- One of four soft mounts between a drone's frame and the plate that carries its camera and label reader. It must keep rotor shake at about 90 Hz from the pictures.
- Datum: the frame plate's upper face, z up.
- Frame plate: 1.6 mm thick, hole 8 mm. Instrument plate: 2 mm thick, underside at z = 7, hole 8 mm in line with the first.
- A safety pin stands in the mount's axis: 6.45 mm across up to z = 0, where the mount should grip it, and 4 mm across from z = 1.2 upward, where it should stand free.
- Fitted by hand, without adhesive.
- Worst push along the axis: about 5 N.
- 0 to 40 °C; 4,000 a year.

A solid rubber plug would be too stiff to hold back 90 Hz under such a light load, so I make a hollow ball: 11 mm across, with a wall of 1 mm at its middle. It is 50 Shore A silicone, whose stiffness changes little from 0 to 40 °C. I estimate that it folds at about 7 N, above the 5 N it has to carry; both this and the stiffness need a test.

A neck of 8 mm at each end fills its plate's hole. Beyond it a 10.4 mm head tapers back to 8 mm, so it pulls through by hand and then holds 1.2 mm all round. A ledge of 0.5 mm on the ball's side seats on the plate.

The bore is 6.1 mm, so the upper neck has 1.05 mm free all round the pin. The lower neck should grip the pin, and a moulded silicone bore of this size varies by 0.1 to 0.2 mm either way. A bore of 6.4 mm would be only 0.05 mm tighter than the pin, and many pins would sit loose; at 6.1 mm it is 0.35 mm tighter, and still 0.15 mm when it comes out 0.2 mm wide.

The mould splits along the axis. The core swells to 9 mm inside the ball, so the bore stretches by about 48% as the part is stripped off.

The part in build123d (millimetres):

```python
"""Damper."""

from build123d import *

PLATE_T = 1.6
EDGE = 0.3  # height of each head's straight rim, before its taper
DAMPER_GAP, DAMPER_BALL_D, DAMPER_WALL, DAMPER_SHOULDER = 7, 11, 1, 0.5
DAMPER_NECK_D, DAMPER_BORE, DAMPER_HEAD_D, DAMPER_HEAD_H = 8, 6.1, 10.4, 1.5  # the bore grips the 6.45 pin even if moulded 0.2 wide
NOSE_T = 2

neck, head, bore, ball = DAMPER_NECK_D / 2, DAMPER_HEAD_D / 2, DAMPER_BORE / 2, DAMPER_BALL_D / 2
top, shoulder, mouth = DAMPER_GAP + NOSE_T, neck + DAMPER_SHOULDER, DAMPER_WALL / 2
above, below = top + DAMPER_HEAD_H, -PLATE_T - DAMPER_HEAD_H
with BuildPart() as damper:
    with BuildSketch(Plane.XZ):
        with BuildLine():
            Polyline((shoulder, DAMPER_GAP), (neck, DAMPER_GAP), (neck, top), (head, top), (head, top + EDGE), (neck, above), (bore, above), (bore, DAMPER_GAP - mouth))
            ThreePointArc((bore, DAMPER_GAP - mouth), (ball - DAMPER_WALL, DAMPER_GAP / 2), (bore, mouth))
            Polyline((bore, mouth), (bore, below), (neck, below), (head, -PLATE_T - EDGE), (head, -PLATE_T), (neck, -PLATE_T), (neck, 0), (shoulder, 0))
            ThreePointArc((shoulder, 0), (ball, DAMPER_GAP / 2), (shoulder, DAMPER_GAP))
        make_face()
    revolve(axis=Axis.Z)

result = damper.part
```
